A 4.7 kg robot backs into its dock up to 10 mm off to either side, pushing with 17 N. Something on the dock must bring its tail to the middle and then stop it. Datum: the plane where the robot's tail comes to rest, z towards the robot.

The dock's ABS panel lies at z -5.5 and is 3 mm thick, with a hole 27.1 wide and 12.1 high. The robot has a slot, 26.6 wide and 12 high, flush with the datum plane; inside, a spring stands at z 21. Over the last 6.5 mm two water nozzles enter the conical mouths of their ports, which forgive 1.9 mm sideways. Dust and drips; a few dockings a day for years. 30,000 a year.

A wedge does both jobs. It starts 26 x 10 mm at the datum plane, keeps that size for 5 mm, and then narrows to 4 x 4 mm at z 19, 2 mm short of the spring. The tip enters the slot as long as the tail is no more than 13.3 - 2 = 11.3 mm off. With 6.5 mm to go the wedge is 23.5 mm wide, so the tail is within 1.6 mm when the nozzles arrive. At rest 0.3 mm is left on each side.

Behind the wedge a collar of 30 x 15 mm fills the 5.5 mm to the panel, and its face stops the robot. A spigot of 27 x 12 mm sits in the panel's hole, where the pin is glued: ABS on ABS.

It is injection moulded and cored from the back, with walls of about 1.4 to 3 mm along most of its length, since a solid block would sink. Centring pushes the flank sideways with about 17 x 14 / 11 = 22 N, which bends the wedge's root at under 1 MPa.

The model, in FreeCAD:

```python
"""Docking pin."""

import math
import FreeCAD as App
import Part
from FreeCAD import Vector

THIN = 2
DRAFT = 0.6
DOCKED_Y = 169.5
WEDGE = (26, 10)
WEDGE_TIP = (4, 4)
WEDGE_Z = (5, 19)
WEDGE_COLLAR = (30, 15)
WEDGE_SPIGOT = (27, 12)
PANEL_Y = 175
GROMMET = dict(bore=6, hole=10, d=14, lip=2, panel=3)


def lean(height, angle=DRAFT):
    return abs(height) * math.tan(math.radians(angle))


def section(size, z, inset=0, r=1.8):
    x, y = size[0] / 2 - inset - r, size[1] / 2 - inset - r
    corners = []
    for cx, cy, start in ((x, y, 0), (-x, y, 90), (-x, -y, 180), (x, -y, 270)):
        angles = [math.radians(start + turn) for turn in (0, 45, 90)]
        corners.append([Vector(cx + r * math.cos(a), cy + r * math.sin(a), z) for a in angles])
    edges = []
    for i, corner in enumerate(corners):
        edges.append(Part.Arc(*corner).toShape())
        edges.append(Part.LineSegment(corner[2], corners[(i + 1) % 4][0]).toShape())
    return Part.Wire(edges)


def boss(size, z0, z1, inset=0, r=1.8):
    """Makes a solid from z0, where it has its size, to z1; draft narrows it on the way."""
    by = lean(z1 - z0)
    return Part.makeLoft([section(size, z0, inset, r), section(size, z1, inset + by, r - by)], True, True)


(shoulder, tip), back, wall = WEDGE_Z, DOCKED_Y - PANEL_Y, 1.7

# its wedge centres the tail before the nozzles enter, and its collar stops the robot at z = 0
collar = boss(WEDGE_COLLAR, back, 0, r=3)
spigot = Part.Face(section(WEDGE_SPIGOT, back, r=2)).extrude(Vector(0, 0, -GROMMET["panel"]))
wedge = Part.makeLoft([section(WEDGE, 0), section(WEDGE, shoulder, lean(shoulder)), section(WEDGE_TIP, tip)], True, True)
pin = collar.fuse(spigot).fuse(wedge)

pocket = boss(WEDGE_SPIGOT, back - GROMMET["panel"], -THIN, inset=1.4, r=2 - 1.4)
hollow = Part.makeLoft(
    [section(WEDGE, -THIN, wall, 0.6), section(WEDGE, shoulder - 0.5, wall + 0.1, 0.6), section(WEDGE_TIP, tip - 3, 1, 0.6)],
    True,
    True,
)
pin = pin.cut(pocket).cut(hollow)

result = pin
Part.show(result)
```
